At the top of a humanoid's torso, this part bridges the front and rear plates and carries the neck's yaw servo, which stands upright on it. Take the servo's axis and its rear face as datum. The servo is 46 mm in diameter, with an 8 mm bore for the wires that go on to the head, and has two plugs 14 mm to the left and right of its axis and four M3 threads on a 36 mm circle, at 45° to the plugs, all in the rear face. The torso plates' inner faces lie 56 mm ahead and behind; 4 mm below the datum face they have M4 screw holes 22 mm and 4 mm dowels 13 mm to each side. A neck cover stands level with the datum face and is screwed down with M3 at 54 mm to each side, 14 mm behind the axis. Two 3 mm sensor cables pass down 38 mm ahead of the axis. The servo gives up to 25 N m, and the head can tilt the deck as hard. Yearly need: 100, for indoor use.

The deck is a short beam between two plates, with a servo in its middle. It is milled from 7075-T6 in two set-ups on a five-axis mill, 8 mm thick and 56 mm wide, and anodised.

A 36 × 14 mm window lets the servo's plugs and wires through. It leaves 20 mm of width: half of 25 N m on 20 × 8² / 6 = 213 mm³ is 59 MPa, so 8 mm is ample there. The thickness also houses the M4 threads and dowel holes in both edges. The servo's screw heads are sunk 6 mm from below, with 2 mm left under them.

Two ears reach out to 60 mm for the cover's screws; a wider deck all round would only add weight. The front one of two 22 mm holes passes the sensor cables. The dowel holes are reamed together with the torso plates.

CAD program (build123d, mm):

```python
"""Neck deck. The origin lies on the servo's axis, 586 under the datum face; X is the robot's left, Y its back, Z up."""

import math
from typing import NamedTuple
from build123d import *

ELBOW_Y = -10  # the elbow lies ahead of both arm axes, so that it folds further
WRIST = 190
X, Y, Z = Vector(1, 0, 0), Vector(0, 1, 0), Vector(0, 0, 1)
LEAD = 0.4  # lead-in chamfer of seats and spigots
SLIP = 0.04
PUSH = 0.02  # added to the reamed hole that a dowel is pushed into
PITCH = {2.5: 0.45, 3: 0.5, 4: 0.7, 5: 0.8, 6: 1, 8: 1.25}
CLEAR = {2.5: 2.9, 3: 3.4, 4: 4.5, 5: 5.5, 6: 6.6, 8: 9}
HEAD = {2.5: 4.5, 3: 5.5, 4: 7, 5: 8.5, 6: 10, 8: 13}  # ISO 4762
CENTRE = [(0, 0)]


def facing(origin, normal, across=None):
    """A plane at a point of a link, looking along normal."""
    return Plane(origin, x_dir=across or (Y if abs(Vector(normal).X) > 0.9 else X), z_dir=normal)


def polar(radius, angle):
    return radius * math.cos(math.radians(angle)), radius * math.sin(math.radians(angle))


def circle_of(count, radius, start=0.0):
    return [polar(radius, start + 360 * k / count) for k in range(count)]


def both(*spots):
    """The spots and their mirror images, as one way round."""
    return [*spots, *((-s[0], *s[1:]) for s in reversed(spots) if s[0])]


def rounded(corners):
    """A face within corners (u, v) or (u, v, radius)."""
    points, arcs = [Vector(c[0], c[1]) for c in corners], []
    for k, (p, corner) in enumerate(zip(points, corners)):
        a, b = (points[k - 1] - p).normalized(), (points[(k + 1) % len(points)] - p).normalized()
        r, half = (*corner, 0)[2], math.acos(max(-1, a.dot(b))) / 2
        arcs.append((p + a * (r / math.tan(half)), p + (a + b).normalized() * (r / math.sin(half) - r), p + b * (r / math.tan(half))) if r else (p, p, p))
    return linked(arcs)


def linked(arcs):
    """A face within three-point arcs, with straights where they don't meet."""
    edges = []
    for k, (start, middle, end) in enumerate(arcs):
        if (start - arcs[k - 1][2]).length > 1e-5:
            edges.append(Edge.make_line(arcs[k - 1][2], start))
        if (end - start).length > 1e-5:
            edges.append(Edge.make_three_point_arc(start, middle, end))
    return Face(Wire(edges))


def oblong(u0, u1, v0, v1, r=0):
    return rounded([(u0, v0, r), (u1, v0, r), (u1, v1, r), (u0, v1, r)])


def prism(face, axis, start, end):
    """The face drawn out from start to end along "x" (it lies in y, z), "y" (in x, z) or "z" (in x, y)."""
    plane, way = {"x": (Plane.YZ, X), "y": (Plane.XZ, Y), "z": (Plane.XY, Z)}[axis]
    return Solid.extrude(Pos(way * start) * plane.location * face, way * (end - start))


def pad(face, axis, start, end):
    """Extrudes a sketch onto the piece that is being built."""
    add(prism(face, axis, start, end))


def rods(plane, spots, d, top, bottom):
    return [Solid.make_cylinder(d / 2, top - bottom, Plane(plane.from_local_coords((u, v, bottom)), plane.x_dir, plane.z_dir)) for u, v in spots]


def drill(plane, spots, d, depth, above=0):
    """Holes that go in against the plane's normal."""
    add(rods(plane, spots, d, above, -depth), mode=Mode.SUBTRACT)


def tap(plane, spots, size, depth):
    """Blind threads; the core hole goes three pitches further."""
    add(rods(plane, spots, size, 0, -depth) + rods(plane, spots, size - PITCH[size], 0, -depth - 3 * PITCH[size]), mode=Mode.SUBTRACT)


def spun(profile, plane=Plane.XY):
    """The solid of a profile (diameter, z), or (diameter, z, chamfer), turned about the plane's normal."""
    corners, points = [Vector(p[0] / 2, 0, p[1]) for p in profile], []
    for k, (p, step) in enumerate(zip(corners, profile)):
        points += [p + (q - p).normalized() * step[2] for q in (corners[k - 1], corners[(k + 1) % len(corners)])] if step[2:] else [p]
    return Solid.revolve(Face(Wire.make_polygon([plane.from_local_coords(p) for p in points])), 360, Axis(plane.origin, plane.z_dir))


def seat(plane, d, depth, spots=CENTRE):
    """Bores with a lead-in."""
    bore = [(0, 0), (d + 2 * LEAD, 0), (d, -LEAD), (d, -depth), (0, -depth)]
    add([spun(bore, Plane(plane.location * Pos(u, v))) for u, v in spots], mode=Mode.SUBTRACT)


FLOAT = 0.2  # end play beside each disc
PIN_PLAY = 0.02
PIN_SEAT = 4.4
BOARD_T, BOARD_LIFT, MAGNET_T = 1.6, 2.5, 2.5
HUB_BOSS = 3  # the rotor hub's boss, which carries its encoder magnet, is so much wider than the shaft
ROTOR_TRACK = 4


class Module(NamedTuple):
    name: str
    gears: str  # the size whose discs and carrier it has
    outside: float  # of the drum
    wall: float  # front wall, with the ring's flange behind it
    web: float  # rotor web and end cap
    nose: float  # spigot round the main bearing
    lip: float  # of the nose, over the main bearing
    main: tuple  # crossed roller bearing: bore, outside, width
    collar: float  # of the flange, behind that bearing
    face: float  # z of the flange's face
    plate: float  # thickness of the link's plate round the nose
    journal: tuple  # shaft bearings: bore, outside, width, name
    front: float  # z of the front one
    seal: tuple  # bore, which is the carrier's outside; outside, which is the ring's bore; width
    needle: tuple  # disc bearings: bore, outside, width, which is the disc's too
    lobes: int  # of a disc, and so the ratio; the ring has one roller more
    ring: tuple  # the rollers' pitch radius, diameter and length
    throw: float
    pins: tuple  # count, diameter, circle, length
    mount: tuple  # count, thread, circle, length of the screws
    thread: float  # in the output flange, between the pins
    cap_thread: float
    stator: tuple  # outside, stack, height of the end turns, lead
    sleeve: float  # the stator's bore
    rotor: float  # outside
    tube: float  # outside of the cable tube
    board: float  # diameter of the driver board
    plug: str  # of each of its two bus sockets
    torque: tuple  # rated and peak at the output, N m, at 85 % efficiency
    grams: tuple  # stack, windings, rotor, main bearing
    outrigger: tuple = ()  # a needle bearing in the nose, round a crank's hub: bore, outside, width

    @property
    def flat(self):
        """From the shaft's axis to the flat that the rotor drives."""
        return 0.45 * self.journal[0]

    @property
    def grip(self):
        """So much of that plate lies under the screws' heads."""
        return self.mount[3] - self.wall

    @property
    def floor(self):
        """Of the drum; the ring's flange lies on it."""
        return self.mount[1] - self.wall

    @property
    def land(self):
        """Lip and ring bear on the main bearing's outer ring from this diameter out."""
        return self.main[1] - 4 * math.ceil((self.main[1] - self.main[0]) / 16)

    @property
    def tip(self):
        """z of the nose's end."""
        return self.main[2] + (0.5 + self.outrigger[2] if self.outrigger else self.lip)

    @property
    def root(self):
        """The blend between the flange and its collar."""
        return 0.5 if self.collar > 2 else 0.2

    @property
    def ring_bore(self):
        """Between the grooves; the discs' teeth clear it."""
        return 2 * max(self.ring[0], self.ring[0] - self.ring[1] / 2 + 2 * self.throw + 0.1)

    @property
    def seal_seat(self):
        """z of the shoulder behind the rollers, which lie between the seal's case and the main bearing."""
        return -self.ring[2] - FLOAT

    @property
    def pilot(self):
        """The next link's bore round the flange."""
        return self.main[0] + SLIP

    @property
    def discs(self):
        """The rear faces of both discs."""
        return [-self.collar - k * (self.needle[2] + FLOAT) for k in (1, 2)]

    @property
    def carrier(self):
        return self.discs[1] - FLOAT

    @property
    def pin_hole(self):
        """In the discs."""
        return self.pins[1] + 2 * self.throw + PIN_PLAY

    @property
    def pin_ends(self):
        return self.carrier - PIN_SEAT, self.carrier - PIN_SEAT + self.pins[3]

    @property
    def tail(self):
        """The cable tube's rear end, with the output encoder's magnet."""
        return self.board_seat - BOARD_T - 0.5 - MAGNET_T

    @property
    def hub(self):
        return self.carrier - self.journal[2]

    @property
    def stack(self):
        return -self.wall - 1 - self.stator[2]

    @property
    def rotor_web(self):
        return self.stack - self.stator[1] - self.stator[2] - 1

    @property
    def rim(self):
        return self.rotor_web - self.web - 1

    @property
    def board_seat(self):
        return self.rim - self.web - BOARD_LIFT

    @property
    def rotor_magnet(self):
        """Bore and outside."""
        return self.journal[0] + HUB_BOSS, self.journal[0] + HUB_BOSS + 2 * ROTOR_TRACK

    @property
    def output_magnet(self):
        return self.tube, round(1.5 * self.tube)

    @property
    def room(self):
        return self.rotor + 1.4

    @property
    def lugs(self):
        return circle_of(4, self.room / 2 + self.cap_thread, 45)

    @property
    def leads(self):
        """Where the three phase leads rise, in a duct outside the rotor, to the board."""
        return [(-self.room / 2 - self.stator[3] / 2 - 0.5, k * (self.stator[3] + 2.2)) for k in (-1, 0, 1)]

    @property
    def board_screws(self):
        return circle_of(3, self.board / 2 - 4)

    @property
    def ways(self):
        return 2 * int(self.plug[-1])

    @property
    def socket(self):
        """x of both sockets' mouths, and their distance from the middle."""
        return {"Micro-Fit 2x3": (4, 19), "Mini-Fit 2x3": (8, 22), "Mini-Fit 2x4": (8, 23)}[self.plug]

    @property
    def pegs(self):
        """The sockets' locating pegs."""
        (x, y), (back, across) = self.socket, (4.6, [0]) if "Micro" in self.plug else (6.6, [way * 2.1 * (self.ways / 2 - 1) for way in (-1, 1)])
        return [(x - back, way * y + step) for way in (1, -1) for step in across]

    @property
    def pin_spots(self):
        return circle_of(self.pins[0], self.pins[2] / 2, 180 / self.pins[0])

    @property
    def output_spots(self):
        return circle_of(self.pins[0], self.pins[2] / 2)

    @property
    def mount_spots(self):
        return circle_of(self.mount[0], self.mount[2] / 2, 180 / self.mount[0])


SMALL = Module("Small", "Small", outside=77, wall=5, web=1.5, nose=60, lip=1.6, main=(40, 56, 8), collar=2, face=10, plate=6, journal=(12, 21, 7, "3801"), front=-0.5,
               seal=(40, 47, 4), needle=(16, 20, 6), lobes=39, ring=(22.5, 2, 15.8), throw=0.45, pins=(6, 5, 30, 32), mount=(6, 3, 68, 8), thread=4, cap_thread=2.5,
               stator=(67, 12, 2.5, 1.2), sleeve=50, rotor=72.6, tube=8, board=68, plug="Micro-Fit 2x3", torque=(24, 74), grams=(75, 50, 62, 66))
KNEE_DRIVE = facing((-7, -8, -143), -X, Z)
ELBOW = facing((12, ELBOW_Y, 0), X, Z)
SERVO_HALF = 18
SERVO_PLATE = 5
SERVO_REAR = circle_of(4, 18, 45)
NECK_YAW = facing((0, 0, 604), Z, X)
ARM_BACK = 39
ARM_STAY = -72
FOREARM_X = ELBOW.origin.X + SMALL.face + 10
FOREARM_STAY = -62
SPAR = 17  # half of the shank's width, and of the spine's
FRAME_Y = 56
FRAME_T = 6
DECK_Z = NECK_YAW.origin.Z - SERVO_HALF
SADDLE_Y = (54, 64)  # its legs
CALF_SCREWS = [(-21, -71), (4, -256)]  # y, z
FIXINGS = {
    "pelvis cowl": [((x, SADDLE_Y[1], 142), Y) for x in (-16.5, 16.5)],
    "hub cap": [((0, 33.5, 40), Z), ((0, 37.5, -40), -Z)],
    "thigh front": [((-30, -68, -104), -Y), ((21, -26, -272), X), ((-27, -26, -272), -X)],
    "outer thigh": [((KNEE_DRIVE.origin.X, 54, -72), X), ((KNEE_DRIVE.origin.X, -36, -68), X), ((21, -34, -234), X), ((21, 22, -234), X)],
    "inner thigh": [((-27, -36, -221), -X), ((-35, -62, -176), -X)],
    "knee cap": [((21, -22, -306), X), ((-27, -22, -306), -X)],
    "shin": [((way * SPAR, y, z), X * way) for y, z in ((-43, -148), (-24, -256)) for way in (1, -1)],
    "outer calf": [((SPAR, y, z), X) for y, z in CALF_SCREWS],
    "inner calf": [((-SPAR, y, z), -X) for y, z in CALF_SCREWS],
    "toe cap": [((way * 40, y, -40.5), X * way) for y in (-90, -10) for way in (1, -1)],
    "heel cap": [((way * 40, y, -40.5), X * way) for y in (16, 29) for way in (1, -1)],
    "chest": [((x, -62, z), -Y) for x, z in both((90, 554), (40, 494))],
    "belly": [((x, -62, z), -Y) for x, z in both((56, 366), (40, 404))],
    "back": [((x, 62, z), Y) for x, z in both((132, 474), (110, 555), (134, 412))],
    "battery door": [((x, 62, z), Y) for x, z in both((127, 310), (36, 535))],
    "neck sleeve": [((x, 14, DECK_Z), Z) for x in (-54, 54)],
    "helmet": [((way * 45, -21, z), X * way) for z in (797, 821) for way in (1, -1)],
    "crown": [((x, -18, 830), Y) for x in (-30, 30)],
    "nape": [((x, -18, 786), Y) for x in (-34, 34)],
    "shoulder sleeve": [((-92, 0, 30), Z), ((-72, 42, 16), Y)],
    "other shoulder sleeve": [((-92, 0, -30), -Z), ((-72, 42, -16), Y)],
    "front arm shell": [((-43.5, -7, -108), -X), ((-43.5, -7, -171), -X), ((24, 26.5, -58), X)],
    "rear arm shell": [((-43.5, 7, -171), -X), ((0, ARM_BACK, ARM_STAY - 3), Y)],
    "arm panel": [((43.5, 0, -108), X), ((43.5, 7, -171), X)],
    "outer forearm": [((FOREARM_X, 7, z), X) for z in (FOREARM_STAY - 3, -102)],
    "inner forearm": [((-25, y, 79 - WRIST), -X) for y in (3, 17)],
}


def lowered(plane, by):
    """The same plane, as the next link sees it."""
    return Plane(plane.origin - Vector(by), plane.x_dir, plane.z_dir)


PLATE_PIN = 4


def edge_holes(screws, pins, pin=PLATE_PIN, origin=(0, 0, 0)):
    """M4 threads and dowel holes in both edges of what stands between the torso's plates; spots are x, z."""
    for way in (1, -1):
        edge = lambda x, z: lowered(facing((x, way * FRAME_Y, z), Y * way), origin)
        for spot in screws:
            tap(edge(*spot), CENTRE, 4, 8)
        for spot in pins:
            seat(edge(*spot), pin + PUSH, FRAME_T + 1)


DECK_SCREWS, DECK_PINS = both((22, DECK_Z - 4)), both((13, DECK_Z - 4))


def servo_seat(plane, thick=SERVO_PLATE, sunk=True, blends=0):
    """In a link: screw holes for a servo's back, and the window for its plugs and bore, which goes on through blends so high behind the plate."""
    back = facing(plane.origin - plane.z_dir * (SERVO_HALF + thick), -plane.z_dir, plane.x_dir)
    drill(back, SERVO_REAR, CLEAR[3], thick)
    if sunk:
        drill(back, SERVO_REAR, HEAD[3] + 1, thick - 2)
    add(back.location * prism(oblong(-18, 18, -7, 7, 3.5), "z", -thick, blends), mode=Mode.SUBTRACT)


with BuildPart() as deck:
    pad(rounded(both((28, -FRAME_Y), (28, 4, 9), (60, 4, 8), (60, 22, 8), (28, 22, 9), (28, FRAME_Y))), "z", DECK_Z - 8, DECK_Z)
    servo_seat(NECK_YAW, 8)
    edge_holes(DECK_SCREWS, DECK_PINS)
    drill(Plane.XY.offset(DECK_Z), [(0, -38), (0, 38)], 22, 8)
    drill(Plane.XY.offset(DECK_Z), [at[:2] for at, _ in FIXINGS["neck sleeve"]], 3, 8)

result = deck.part
```
